One fork shifts two gearbox dog rings together by 6.5 mm along their shafts, but torque may hold either ring fast. The part between fork and rings must let the fork finish its stroke and push the held ring over later, with at least 5 N at full offset. Seen along the shafts, from the point midway between them, the rings sit 19.5 mm to each side; they are 22 mm across, with a groove 1.2 wide and 17 mm at its floor. The fork has a flat face in the grooves' plane, with M3 threads 8.5 mm to each side and 23.2 below, and backs the part up to 20.3 below. An 8 mm rod passes through, 18.5 below. The well around it is 25 mm wide, with its floor 27 below. It works in grease, and 150 are needed a year.

Both rings need their own compliance, so one flat piece has two fingers that bend independently from a common foot. Hard spring strip, 0.4 mm thick, is laser-cut; there is nothing to form.

Each finger is free over 23.4 mm, from the fork's edge to the ring's groove. Over its first 13.3 mm it tapers from 7.2 mm at the root to 3.4, then stays parallel up to the tab, which evens out the bending. At the full 6.5 mm it pushes with about 9 N, and the root sees 9 × 23.4 / (7.2 × 0.4² / 6) = about 1,100 MPa, which calls for hard strip.

A tab 1.8 mm high at each tip enters the ring's groove. At 0.4 mm thick in a 1.2 mm groove, it has room to tilt as the finger bends, and it stays clear of the groove's floor. The 9.2 mm gap between the fingers lets the rod pass. Two 3.2 mm holes in the foot take the M3 screws below the bending length.

The part in CadQuery (millimetres):

```python
"""Shift spring."""

import cadquery as cq

SIDES = (1, -1)  # towards +x, towards -x
WELL_W = 25
WELL_FLOOR = -27
MOTOR_Y = 19.5
LOW_DOG_D = 22
FINGER_T = 0.4
RING_GROOVE_D = 17
ROD_D = 8
FINGER_SCREWS, FINGER_ROOT, FINGER_TAB = [(s * 8.5, -23.2) for s in SIDES], -20.3, (2.2, 4)


def symmetric(points):
    """Corners right of the v axis, followed by their mirror images."""
    return [*points, *[(-x, y) for x, y in reversed(points)]]


def make_shift_spring():
    """A finger for each dog ring. While dogs butt or carry torque, it bends by up to the whole stroke, its tab tilting in the groove; it snaps the ring over once they are free."""
    tip, edge, inner = MOTOR_Y - RING_GROOVE_D / 2 - 0.3, MOTOR_Y - LOW_DOG_D / 2 - 0.5, ROD_D / 2 + 0.6
    low, top = FINGER_TAB
    finger = [
        (inner, FINGER_SCREWS[0][1]),
        (inner, top),
        (tip, top),
        (tip, low),
        (edge, low),
        (edge, -7),
        (WELL_W / 2 - 0.7, FINGER_ROOT),
        (WELL_W / 2 - 0.7, WELL_FLOOR + 0.5),
    ]
    return (
        cq.Workplane("XY")
        .polyline(symmetric(finger))
        .close()
        .extrude(FINGER_T)
        # tabs
        .edges("|Z")
        .filter(lambda e: abs(e.Center().x) > edge - 0.1 and e.Center().y > low - 0.1)
        .fillet(0.5)
        # inner sides of the fingers
        .edges("|Z")
        .filter(lambda e: abs(e.Center().x) < inner + 0.1)
        .fillet(1.5)
        # outer corners of the root
        .edges("|Z")
        .edges("<Y")
        .fillet(1.5)
        .faces(">Z")
        .workplane(origin=(0, 0, 0))
        .pushPoints(FINGER_SCREWS)
        .hole(3.2)
    )


result = make_shift_spring()
```
